This is the floor of a 7-inch quadcopter frame: it carries the boards and uprights, and four arm roots are clamped against its underside. From the frame's centre, x right and y forward, M3 screws come up for the arms at (±23.2, ±23.2), (±4, ±16.2) and (0, 0), and for boards on 30.5 and 20 mm squares. M3 standoffs stand on it at (±9, 28), (±11.2, -29), (±9, -87.5), (±14.8, -35) and (0, -85.6), and a transmitter on a 20 mm square, M2, at y -62.6. Two upright cage plates, 2 mm thick with inner faces at x ±14, rest on it behind y 44 and are located by it between y 51 and 62. Each arm lifts with 20 N at 154 mm from the centre. We need 400 a year, for use in dust and damp.

The plate has to locate a lot of hardware in one plane, so it is a single routed sheet. Phenolic laminate with T300 carbon cloth, 2.5 mm thick, is stiff and light. It conducts, so the boards must stand clear of it, and no bare joint or lead may touch it.

An M3 thread cut in it would have only five turns. The arm screws and the 30.5 mm stack therefore get 4.2 mm holes for steel press nuts, whose 1.5 mm shanks stay inside the sheet. Standoff and 20 mm stack screws pass through 3.2 mm holes.

Each side has an 11 mm tenon from y 51 to 62 that reaches x 16, the cage plate's outer face. Reliefs of 1.1 mm radius at its roots let the cage plate seat, since a round cutter leaves no square corner.

The outline spreads over the arm roots and draws in between them. Three pairs of windows lighten the tail and leave the transmitter's holes in solid sheet. Four slots, 7.4 x 2.6 mm, lie in the nose.

The part in CadQuery (millimetres):

```python
"""Bottom plate."""

import math
import cadquery as cq

M3_CLEAR = 3.2
M2_CLEAR = 2.2
NUT_HOLE_D = 4.2
BOTTOM_T = 2.5
PLATE_T = 2
INNER_R = 1.2  # the least inside corner of a routed edge
RELIEF_R = 1.1  # corner reliefs of tenons and mortises
PLAY = 0.1  # at each cut edge of a tenon


def both_sides(*points):
    return [(side * x, y) for x, y in points for side in (1, -1)]


def four_ways(*points):
    return [(side * x, end * y) for x, y in points for side, end in ((1, 1), (-1, 1), (-1, -1), (1, -1))]


def around(centre, radius):
    """A corner of an outline that goes round a boss."""
    return (*centre, -radius)


OUTER_SCREW, INNER_SCREW = (23.2, 23.2), (4, 16.2)
STACK_LARGE, STACK_SMALL = 30.5, 20  # flight stack patterns 30.5 x 30.5 and 20 x 20, M3
STACK_SCREW, STACK_SPARE = (STACK_LARGE / 2, STACK_LARGE / 2), (STACK_SMALL / 2, STACK_SMALL / 2)
CLAMP_HOLES = [*four_ways(OUTER_SCREW, INNER_SCREW), (0, 0)]
NUT_HOLES = CLAMP_HOLES + four_ways(STACK_SCREW)
FRONT_POST, MIDDLE_POST, TAIL_POST = (9, 28), (11.2, -29), (9, -87.5)
DECK_POSTS = both_sides(FRONT_POST, MIDDLE_POST, TAIL_POST)
SUPPORT_FRONT, SUPPORT_REAR = (14.8, -35), (0, -85.6)
SUPPORT_POSTS = [*both_sides(SUPPORT_FRONT), SUPPORT_REAR]
VIDEO_Y, VIDEO_PITCH = -62.6, 20  # video transmitter pattern 20 x 20, M2
VIDEO_HOLES = [(x, VIDEO_Y + y) for x, y in four_ways((VIDEO_PITCH / 2, VIDEO_PITCH / 2))]
CAGE_WIDTH = 28  # between the inner faces of the cage plates
CAGE_IN = CAGE_WIDTH / 2
CAGE_OUT = CAGE_IN + PLATE_T
SHOULDER_Y, TENON_Y = 44, (51, 62)
WAIST, WAIST_R = 11.5, 18
EAR, EAR_R, EAR_HOLE_D, TAIL_R = (15.3, -47.4), 4.1, 3.4, 4.2
NOSE_SLOTS, NOSE_SLOT_L, NOSE_SLOT_W = both_sides((7, 41), (7, 54.2)), 7.4, 2.6
BOTTOM = [
    (9.3, 62, 2), (CAGE_IN - PLAY, 66.3, 0.5), (CAGE_IN - PLAY, TENON_Y[1], 0), (CAGE_OUT, TENON_Y[1], 0.3), (CAGE_OUT, TENON_Y[0], 0.3),
    (CAGE_IN - PLAY, TENON_Y[0], 0), (CAGE_IN - PLAY, SHOULDER_Y, 0), (CAGE_OUT, SHOULDER_Y, 0.3), (CAGE_OUT, 38, 10), (17, 30.6, 2),
    (23.5, 30, 3), (30.3, 22, 3), (WAIST, 0, WAIST_R), (30.3, -23.4, 3), (19.8, -32, 4), (17.7, -42.8, 4), around(EAR, EAR_R),
    (14.7, -52.3, 3), (12.1, -82, 10), around(TAIL_POST, TAIL_R), (4.6, -89.1, 2)]
BOTTOM_WINDOWS = [
    [(2.4, -36.7, INNER_R), (11, -43.5, INNER_R), (10, -48.2, 2), (6, -50.7, 2), (2.4, -50.7, INNER_R)],
    [(2.4, -54.5, INNER_R), (6.5, -54.5, 2), (9.6, -56.3, INNER_R), (8.7, -66.6, INNER_R), (2.4, -60.2, INNER_R)],
    [(2.4, -67, INNER_R), (5, -67, INNER_R), (6.9, -69.5, 2), (6.2, -73, 2), (7.7, -76, 2), (7.3, -80.3, 2), (2.4, -84, INNER_R)]]


def outline(corners):
    """A flat shape from its corners, each rounded by its own radius; its edges run tangent onto the bosses."""
    following = corners[1:] + corners[:1]
    hand = math.copysign(1, sum(b[0] * a[1] - a[0] * b[1] for a, b in zip(corners, following)))
    legs = []
    for a, b in zip(corners, following):
        start, end, start_r, end_r = cq.Vector(*a[:2]), cq.Vector(*b[:2]), max(-a[2], 0), max(-b[2], 0)
        along = (end - start).normalized()
        lean = (start_r - end_r) / (end - start).Length
        out = along * lean + cq.Vector(0, 0, hand).cross(along) * math.sqrt(1 - lean**2)
        legs.append((start + out * start_r, end + out * end_r))

    # where each corner's arc begins and ends
    arcs = []
    for (_, _, radius), before, leg in zip(corners, legs[-1:] + legs, legs):
        way_in, way_out = (before[1] - before[0]).normalized(), (leg[1] - leg[0]).normalized()
        trim = radius * math.tan(way_in.getAngle(way_out) / 2) if radius > 0 else 0
        arcs.append((before[1] - way_in * trim, leg[0] + way_out * trim))

    shape = cq.Workplane("XY").moveTo(arcs[0][1].x, arcs[0][1].y)
    for (_, _, radius), (start, end) in zip(following, arcs[1:] + arcs[:1]):
        shape = shape.lineTo(start.x, start.y)
        if radius:
            shape = shape.tangentArcPoint((end.x, end.y), relative=False)
    return shape.close()


def mirrored(corners):
    return [(-x, y, radius) for x, y, radius in reversed(corners) if x]


def symmetric(half):
    return outline(half + mirrored(half))


def pairs(windows):
    return [outline(side) for window in windows for side in (window, mirrored(window))]


plate = symmetric(BOTTOM).extrude(BOTTOM_T)
for window in pairs(BOTTOM_WINDOWS):
    plate = plate.cut(window.extrude(BOTTOM_T))

result = (
    plate.faces(">Z").workplane(origin=(0, 0, 0))
    .pushPoints(both_sides(*[(CAGE_IN - PLAY, y) for y in (SHOULDER_Y + RELIEF_R, TENON_Y[0] - RELIEF_R, TENON_Y[1] + RELIEF_R)]))
    .hole(2 * RELIEF_R)
    .pushPoints(NOSE_SLOTS).slot2D(NOSE_SLOT_L, NOSE_SLOT_W, 90).cutBlind(-BOTTOM_T)
    .pushPoints(NUT_HOLES).hole(NUT_HOLE_D)
    .pushPoints([*DECK_POSTS, *SUPPORT_POSTS, *four_ways(STACK_SPARE)]).hole(M3_CLEAR)
    .pushPoints(both_sides(EAR)).hole(EAR_HOLE_D)
    .pushPoints(VIDEO_HOLES).hole(M2_CLEAR)
)
```
